A soldering iron's temperature controller needs a front for its upright case. The user reads and touches a display there and presses one button.

Datum: middle of the width, on the seam with the case behind; y forward, z up from the case's underside.
- The case behind is 149 mm wide, and its sides should run on flush.
- Flat caps close the case below and above, at z 4 and z 241. Each holds the front by M3 screws at x ±67.5, y 2.5.
- Display module 102 × 73 × 10 mm, taped on from behind and centred on z 177. An area of 86 × 57 mm must stay open, and the module may reach 1 mm behind the seam.
- A 19 mm push button at z 44, with a nut of 24 mm behind.
- It should stand no more than 15 mm ahead of the seam.

Bench use, touched daily with flux on the fingers. 300 controllers a year.

The front has the same outline from bottom cap to top cap, so it is an extrusion in 6063-T6, sawn to 237 mm. Only two openings are then milled.

The face is 2.5 mm thick and stands 12 mm ahead of the seam. Behind it are 9.5 mm, so the 10 mm display reaches 0.5 mm past the seam. Its flat inside is 118 mm wide and gives the 102 mm module a level seat for the tape.

At each side the face steps back over two bevels to a 2 mm flank, flush with the case at 149 mm. Behind each step runs an M3 screw port along the whole length. The caps' screws go into threads in its ends, so no screw shows on the face.

The window is 86 × 57 mm with 2.1 mm corners, and the button's hole is 19.2 mm. The piece is anodised after milling, which also covers the cut edges.

The model, in build123d:

```python
"""Controller front. Here y runs backward from the seam, against the brief's datum, so the face lies at y -12."""

import math
from functools import cache
from build123d import *

WIDTH = 719
FASCIA_WALL = 2.5
BUTTON_D = 19
STATION_AT = (504, 343)
STATION_HALF = 74.5
STATION_H = 245
STATION_CAP_T = 4
STATION_FACE = [(60, -12), (65, -7.5), (70.5, -7.5), (STATION_HALF, -4), (STATION_HALF, 0)]
STATION_INSIDE = [(72.5, 0), (72.5, -2.8), (69.5, -5), (64, -5), (59, -9.5)]
STATION_PORTS = [(67.5, -2.5), (70, 14), (70, 91)]
WINDOW_SIZE = (86, 57)
WINDOW_Z = 177
STATION_BUTTON_Z = 44
STATION_BRACKET_T = 4
UP, DOWN, LEFT, RIGHT, FRONT, BACK = (0, 0, 1), (0, 0, -1), (-1, 0, 0), (1, 0, 0), (0, -1, 0), (0, 1, 0)
BOTH = (-1, 1)


def facing(point, way, x_dir=None):
    """A place whose z points the given way."""
    return Plane(origin=point, x_dir=x_dir or (BACK if way in (LEFT, RIGHT) else RIGHT), z_dir=way).location


WORLD = Location()
STATION = Pos(-WIDTH / 2 - STATION_BRACKET_T - STATION_HALF, *STATION_AT)
PITCH = {3: 0.5, 4: 0.7, 5: 0.8, 6: 1, 8: 1.25, 10: 1.5}
CLEARANCE = {3: 3.4, 4: 4.5, 5: 5.5, 6: 6.6}
COUNTERBORE = {3: 6.5, 4: 8, 5: 10, 6: 11}
PORT = {3: 2.5, 4: 3.3, 6: 5}  # an extruded screw port has the tap's core size
CUT = Mode.SUBTRACT


def outline(points):
    return Face(Wire.make_polygon(points))


def bore(points, way, d, depth, lead_in=0):
    """Holes into the face that looks the given way."""
    with Locations(*(facing(p, way) for p in points)):
        Cylinder(d / 2, depth, align=(Align.CENTER, Align.CENTER, Align.MAX), mode=CUT)
        if lead_in:
            Cone(d / 2, d / 2 + lead_in, lead_in, align=(Align.CENTER, Align.CENTER, Align.MAX), mode=CUT)


def window(point, way, size, r, depth):
    """A rounded opening into the face that looks the given way."""
    with BuildSketch() as shape:
        SlotOverall(max(size), min(size), rotation=90 * (size[1] > size[0])) if 2 * r >= min(size) else RectangleRounded(*size, r)
    extrude(facing(point, way) * shape.sketch, -depth, mode=CUT)


def turned(profile, mode=Mode.ADD):
    revolve(Plane.XZ * outline(profile), Axis.Z, mode=mode)


def mirrored(half):
    return [*half, *((-x, y) for x, y in reversed(half))]


def ports(points, m, opening):
    """Screw ports in an extrusion's section, each open toward the given angle."""
    with Locations(*points):
        Circle(PORT[m] / 2 + 2.2)
        Circle(PORT[m] / 2, mode=CUT)
    with Locations(*(Location((*p, 0), opening) for p in points)):
        Rectangle(PORT[m] / 2 + 2.5, PORT[m] / 2, align=(Align.MIN, Align.CENTER), mode=CUT)


@cache
def tapping(m, depth, blind):
    """The room that a tap leaves, plain at the major diameter; a blind hole ends in its core drill's point."""
    core, floor = round(m - PITCH[m], 1) / 2, depth + 2 * PITCH[m]
    with BuildPart() as room:
        turned([(0, 0), (m / 2, 0), (m / 2, -depth), *([(core, -depth), (core, -floor), (0, -floor - 0.6 * core)] if blind else [(0, -depth)])])
    return room.part


class Screws:
    """One pattern of screws. It places them, and gives the pieces that they join their holes and threads.
    points: where the heads bear, in each of the frames; way: where the heads look."""

    KINDS = {"Cap": "ISO4762", "Button": "ISO7380", "Flat": "ISO10642", "Set": "ISO4026"}
    patterns = []

    def __init__(self, kind, m, length, way, points, frames=(WORLD,), body="frame"):
        self.kind, self.m, self.length, self.each = kind, m, length, len(points)
        self.piece, self.standard = f"{kind} screw M{m}x{length}", f"{self.KINDS[kind]} M{m}x{length}"
        self.places = [frame * facing(p, way) for frame in frames for p in points]
        self.bodies = [b for b in ([body] * len(frames) if isinstance(body, str) else body) for _ in points]
        before = sum(len(s.places) for s in self.patterns if s.piece == self.piece)
        self.names = [f"{self.piece}-{before + k + 1}" for k in range(len(self.places))]
        self.patterns.append(self)

    @classmethod
    def all(cls, *size):
        return [place for s in cls.patterns if (s.kind, s.m, s.length) == size for place in s.places]

    def within(self, part, home):
        """The screws that reach a piece, as that piece sees them."""
        box, near = part.part.bounding_box(), []
        for place in (home.inverse() * p for p in self.places):
            ends = [tuple((place * Pos(0, 0, z)).position) for z in (1, -self.length)]
            if all(min(a, b) < high and max(a, b) > low for a, b, low, high in zip(*ends, box.min, box.max)):
                near.append(place)
        return near

    def holes(self, part, home=WORLD, grip=None, sunk=0, access=None):
        """Clearance holes, with the head's countersink, or its counterbore reaching sunk above the head's seat."""
        m, clear = self.m, CLEARANCE[self.m] / 2
        with Locations(*self.within(part, home)):
            Cylinder(clear, grip or self.length, align=(Align.CENTER, Align.CENTER, Align.MAX), mode=CUT)
            if self.kind == "Flat":
                Cone(clear, 1.12 * m, 1.12 * m - clear, align=(Align.CENTER, Align.CENTER, Align.MAX), mode=CUT)
            if sunk:
                Cylinder((access or COUNTERBORE[m]) / 2, sunk, align=(Align.CENTER, Align.CENTER, Align.MIN), mode=CUT)

    def threads(self, part, home=WORLD, through=None):
        """Tapped holes: blind, or right through a wall that ends within this depth under the head."""
        room = tapping(self.m, through or self.length + math.ceil(3 * PITCH[self.m] + 0.5) / 2, not through)
        with Locations(*self.within(part, home)):
            add(room, mode=CUT)

    def points(self, home=WORLD):
        return [tuple((home.inverse() * p).position) for p in self.places]


STATION_PORT_POINTS = [(s * x, y) for s in BOTH for x, y in STATION_PORTS]
STATION_TOP_SCREWS = Screws("Flat", 3, 12, UP, [(*p, STATION_H) for p in STATION_PORT_POINTS], [STATION])
STATION_FLOOR_SCREWS = Screws("Flat", 3, 12, DOWN, [(*p, 0) for p in STATION_PORT_POINTS], [STATION])
STATION_Z = (STATION_CAP_T, STATION_H - STATION_CAP_T)


@cache
def station_front_section():
    with BuildSketch() as section:
        add(outline(mirrored([*STATION_FACE, *STATION_INSIDE])))
        for s in BOTH:
            ports([(s * STATION_PORTS[0][0], STATION_PORTS[0][1])], 3, 90 + 30 * s)
    return section.sketch


def station_wall(section):
    with BuildPart() as wall:
        extrude(Plane.XY.offset(STATION_Z[0]) * section, STATION_Z[1] - STATION_Z[0], dir=UP)
        STATION_TOP_SCREWS.threads(wall, STATION, through=13)
        STATION_FLOOR_SCREWS.threads(wall, STATION, through=13)
    return wall.part


@cache
def make_controller_front():
    y = STATION_FACE[0][1]
    with BuildPart() as front:
        add(station_wall(station_front_section()))
        window((0, y, WINDOW_Z), FRONT, WINDOW_SIZE, 2.1, FASCIA_WALL)
        bore([(0, y, STATION_BUTTON_Z)], FRONT, BUTTON_D + 0.2, FASCIA_WALL)
    return front.part


result = make_controller_front()
```
